Under a trolley, a wheel drive hangs on an upright plate. This part holds the plate's foot against a leg further forward, and carries a tie bar and a gusset. A trolley has two; 100 are needed a year.

Distances run rearward from the leg's rear face, along the part's axis:
- Leg: 20 mm square, with a 5.5 mm hole on the axis.
- Drive plate: front face at 188.65 mm, 6.35 thick, with a 5.5 mm hole on the axis.
- Tie bar: 20 mm square, butts against the inboard side at 100 mm. It has an M5 thread in its end, and its screw must be tightened from outboard.
- A corner bracket ahead of the tie bar needs an M5 fixing on the inboard side at 72 mm.
- Gusset: flat on the inboard side, with 5.5 mm holes at 130, 152 and 174 mm.
- A gear case passes 11.5 mm outboard of the axis.
- Axial load: 800 N, either way.

Four fixings along one side and a thread in each end suit slotted profile: its slots take nuts at any position, and its 4.2 mm core is ready for an M5 tap. I use 20 x 20 mm in 6063-T6, black anodised. It lines up with the leg and tie bar, and its outer face stays 1.5 mm clear of the gear case.

The piece is sawn to 188.65 mm, so that it fills the space between leg and plate, and both ends are tapped 14 mm deep. The section has about 175 mm² of metal, so 800 N gives only 5 MPa.

The tie bar's screw sits with its head behind the lips of the inboard slot. A 5 mm cross hole at 100 mm lets a hex key reach it from outboard. That hole is the only drilling.

The model, in build123d:

```python
"""Stay: z runs rearward along its axis from the leg's rear face, x runs across the trolley."""

import math
from build123d import *

SIDES = (-1, 1)  # left, right; names in _X are places on the trolley, whose own +x is the rear
UP = (Align.CENTER, Align.CENTER, Align.MIN)
BAR = 20
BAR_CORNER = 1.5
SLOT, LIP, SLOT_ROOM, SLOT_WALL, SLOT_DEPTH, SLOT_FLOOR = 6.2, 1.6, 10.6, 3.6, 6.2, 5.4
CORE, CORE_THREAD = 4.2, 14  # the core hole and the depth of its M5 thread
KEY_HOLE = 5  # lets a hex key reach a screw head in the far slot
DECK_Z = 225
FRAME_Z = DECK_Z - 2 * BAR
SLOT_ZS = (FRAME_Z + BAR / 2, DECK_Z - BAR / 2)
RAIL_Y = 280
FRONT_X, REAR_X = -710, -30  # ends of the side rails
CROSS_L = 2 * RAIL_Y - BAR
POST_Z, POST_L = 180, 800
CROSSBAR_Z = 805
SHOE_TAPS = (10, 40)
BRACE_L, BRACE_ANGLE, BRACE_TOP, BRACE_SHORT = 614, 28, 786, 10  # the brace's underside aims at the post at BRACE_TOP
BRACE_SPAN = (BRACE_TOP - DECK_Z) / math.cos(math.radians(BRACE_ANGLE))
FOOT_SCREW = 53
HEAD_POST_SCREW = 61
HEAD_BRACE_SCREW = 42
BRACE_HOLES = (FOOT_SCREW - BRACE_SHORT, BRACE_SPAN - HEAD_BRACE_SCREW - BRACE_SHORT)
LEG_X, STAY_Z, TIE_X = -235, 66, -125
LEG_L = FRAME_Z - STAY_Z + BAR / 2
PLATE = 6.35
STAY_L = REAR_X - PLATE - LEG_X - BAR / 2
CASTOR_X = -642
CASTOR_HOLES = (66, 36)
BATTERY_X = -385
BATTERY_HOLES = (120, 170)
TRAY_X = -173
TRAY_HOLES = (166, 304)
BEARER_XS = sorted(x + s * pitch / 2 for x, pitch in ((CASTOR_X, CASTOR_HOLES[0]), (BATTERY_X, BATTERY_HOLES[0]), (TRAY_X, TRAY_HOLES[0])) for s in SIDES)
CLEAR = {3: 3.4, 4: 4.5, 5: 5.5, 6: 6.6}


def facing(origin, z, x=None):
    """A place whose z axis points along z."""
    return Plane(origin, x_dir=x, z_dir=z).location


def profile_section(cells=1):
    """20 x 20, or 20 x 40 with its long side along y."""
    cores = [(0, (k - (cells - 1) / 2) * BAR) for k in range(cells)]
    half = [(SLOT / 2, 1), (SLOT / 2, -LIP), (SLOT_ROOM / 2, -LIP), (SLOT_ROOM / 2, -SLOT_WALL), (SLOT_FLOOR / 2, -SLOT_DEPTH)]
    mouths = [Location((s * BAR / 2, y), -s * 90) for _, y in cores for s in SIDES] + [Location((0, s * cells * BAR / 2), 90 - s * 90) for s in SIDES]
    with BuildSketch(mode=Mode.PRIVATE) as section:
        RectangleRounded(BAR, cells * BAR, BAR_CORNER)
        with Locations(*mouths):
            Polygon(*[(-u, v) for u, v in half], *half[::-1], align=None, mode=Mode.SUBTRACT)
        with Locations(*cores):
            Circle(CORE / 2, mode=Mode.SUBTRACT)
        if cells == 2:
            room = [(8.2, 3), (5.7, 3), (2.5, 6.2)]
            Polygon(*room, *[(-u, v) for u, v in room[::-1]], *[(-u, -v) for u, v in room], *[(u, -v) for u, v in room[::-1]], align=None, mode=Mode.SUBTRACT)
    return section.sketch


def key_holes(zs, ys=(0,), d=KEY_HOLE):
    """Cross holes along x: (place, direction, diameter)."""
    return [((0, y, z), (1, 0, 0), d) for z in zs for y in ys]


CORES = (-BAR / 2, BAR / 2)
PROFILES = {  # cells, length, tapped ends (0 the start, 1 the end), cross holes
    "side_rail": (2, REAR_X - FRONT_X, (1,), key_holes([BAR / 2], CORES) + key_holes([x - FRONT_X for x in BEARER_XS], CORES[:1]) + [((0, 0, LEG_X - FRONT_X), (0, 1, 0), KEY_HOLE)]),
    "front_rail": (2, CROSS_L, (0, 1), []),
    "rear_rail": (2, CROSS_L + 2 * BAR, (), key_holes([BAR / 2, CROSS_L + 1.5 * BAR], CORES, CLEAR[5]) + [((0, 0, z), (0, 1, 0), CLEAR[5]) for u in SHOE_TAPS for z in (BAR / 2 + u, CROSS_L + 1.5 * BAR - u)]),
    "bearer": (1, CROSS_L, (0, 1), []),
    "crossbar": (1, CROSS_L, (0, 1), []),
    "post": (1, POST_L, (), key_holes([z - POST_Z for z in (*SLOT_ZS, BRACE_TOP - HEAD_POST_SCREW)], d=CLEAR[5]) + [((0, 0, CROSSBAR_Z - POST_Z), (0, 1, 0), CLEAR[5])]),
    "brace": (1, BRACE_L, (), key_holes(BRACE_HOLES, d=CLEAR[5])),
    "leg": (1, LEG_L, (1,), key_holes([BAR / 2], d=CLEAR[5])),
    "stay": (1, STAY_L, (0, 1), key_holes([TIE_X - LEG_X - BAR / 2])),
}
name = "stay"

cells, length, ends, holes = PROFILES[name]
with BuildPart() as bar:
    extrude(profile_section(cells), amount=length)
    for end in ends:
        with Locations(*[(0, y, end * (length - CORE_THREAD)) for y in (CORES if cells == 2 else (0,))]):
            Cylinder(5 / 2, CORE_THREAD, align=UP, mode=Mode.SUBTRACT)
    for place, way, d in holes:
        with Locations(facing(place, way)):
            Cylinder(d / 2, 3 * BAR, mode=Mode.SUBTRACT)

result = bar.part
```
